Needed: the pin on which a small ratchet pawl rocks, 3,000 a year. The pawl holds back a syringe's plunger under pressure.

The pin crosses a round barrel, 12.5 mm in diameter, 3.6 mm above its axis, where the barrel is 10.2 mm wide. A central slot 4.4 mm wide leaves a wall on each side, each with a drilled 1.5 mm hole; there is no metal to spare for a bigger one. The pawl is 4 mm wide, hardened, and has a 1.65 mm hole.

A lever's cheeks pass 6.4 mm either side of the middle. The pawl pushes crosswise with 290 N at worst and rocks with every stroke, 100,000 in all. The pin must not creep out in steam at 134 °C.

With the hole fixed at 1.5 mm, strength has to come from the steel. The load is shared by two sections of 1.8 mm²: 290 / 3.6 = 80 MPa in shear. Bending is the harder case: 145 × 1.7 / 0.345 ≈ 715 MPa. Hardened 420 carries that and resists the pawl's rubbing.

The pin is ground to 1.52 mm, a 0.02 mm press in the walls, while the pawl keeps 0.13 mm of play. Since a drilled hole varies and steam loosens a light press, one end is also knurled, and that end goes in last. With both ends plain, nothing but the light press would hold the pin, and a hole drilled 0.02 mm too wide would leave none of it; the knurl still bites 0.04 mm deep there. It is a straight knurl of 16 ridges, raised to 1.6 mm, on the 2 mm next to one end's rounding, rolled before hardening and spared by the grinding. There it lies in the wall, clear of the pawl; only its upper side stands out, by up to 0.2 mm, where the barrel curves away.

It is 10.5 mm long, so at its axis each end stands out about 0.15 mm, well inside the lever's cheeks. As the barrel curves, the end's upper edge stands out up to 0.4 mm and its lower edge lies up to 0.9 mm under the skin. The ends are rounded 0.6 mm, which leads the pin through the pawl into the second wall.

CAD program (CadQuery, mm):

```python
"""Holding pawl pin."""

import cadquery as cq

PIN_PRESS = 0.02
CROWN = 0.6
HOLD_PIN_D, HOLD_PIN_L = 1.5, 10.5  # midway between the rack and the barrel's skin
KNURL_D, KNURL_X, KNURL_L = 1.6, 2.6, 2  # grips the drilled hole; it starts that far from the pin's middle, clear of the pawl
RIDGES, RIDGE_W = 16, 0.2  # square bars, sunk in the pin so that one corner stands out

end = HOLD_PIN_L / 2
radius = (HOLD_PIN_D + PIN_PRESS) / 2

knurl = (
    cq.Workplane("YZ", origin=(KNURL_X, 0, 0))
    .polarArray((KNURL_D - RIDGE_W) / 2, 0, 360, RIDGES)
    .polygon(4, RIDGE_W)
    .extrude(KNURL_L)
)

result = (
    cq.Workplane("XY")
    .moveTo(-end, 0)
    .lineTo(-end, radius - CROWN)
    .tangentArcPoint((CROWN, CROWN))
    .lineTo(end - CROWN, radius)
    .tangentArcPoint((CROWN, -CROWN))
    .lineTo(end, 0)
    .close()
    .revolve(360, (0, 0, 0), (1, 0, 0))
    .union(knurl)
)
```
